- What it does: holds one end of a linear module's steel sealing strip flat on the body.
- Strip: 50 mm wide, 0.1 mm thick, with two slots 3.4 mm wide that let its length settle before it is fixed.
- Under the strip: two M3 threads, 30 mm apart across the body and 5 mm from its end face.
- Room along the body: a wall may rise at the end face, and in an overrun the carriage's runners, 0.1 mm above the strip, are 18 mm from it when the carriage meets its rubber bumper, and come nearer only as the rubber gives. The carriage's front edge passes 2.9 mm above the strip.
- Load: a few newtons of drag from the passing carriage.
- Exposed to dust, swarf and hands.
- Two per module, 4,000 a year.

The strip is thin and slotted, so screw heads alone would press on little more than the slots' edges. A flat bar spreads their grip over its full width.

The bar is 50 mm long, as wide as the strip, and 10 mm across. That reaches from the end face to 8 mm short of the runners when the carriage meets its bumper, and the rubber would have to give that much before they touched the bar. The two 3.4 mm holes lie on its middle, 30 mm apart, with 3.3 mm of metal to each long edge.

It is laser cut from 1 mm 304 sheet and tumbled. Stainless needs no coating here, where swarf and hands would scratch one. The corners are rounded 2 mm, since the part lies in the open.

The part in FreeCAD (millimetres):

```python
"""Strip clamp, underside at z = 0. The origin is midway between the two threads, 5 mm from the body's end face; x runs along the body."""

import FreeCAD as App
import Part
from FreeCAD import Vector

CLEAR = {3: 3.4, 4: 4.5, 5: 5.5}
STRIP_W = 50
CLAMP_L, CLAMP_R, CLAMP_HOLES, CLAMP_T = 10, 2, [(0, -15), (0, 15)], 1


def drill(shape, places, d, depth):
    holes = [Part.makeCylinder(d / 2, depth, Vector(x, y, 0)) for x, y in places]
    return shape.cut(holes)


clamp = Part.makeBox(CLAMP_L, STRIP_W, CLAMP_T, Vector(-CLAMP_L / 2, -STRIP_W / 2, 0))
corners = [e for e in clamp.Edges if abs(e.CenterOfMass.z - CLAMP_T / 2) < 1e-6]
clamp = clamp.makeFillet(CLAMP_R, corners)
clamp = drill(clamp, CLAMP_HOLES, CLEAR[3], CLAMP_T)

result = clamp
Part.show(result)
```
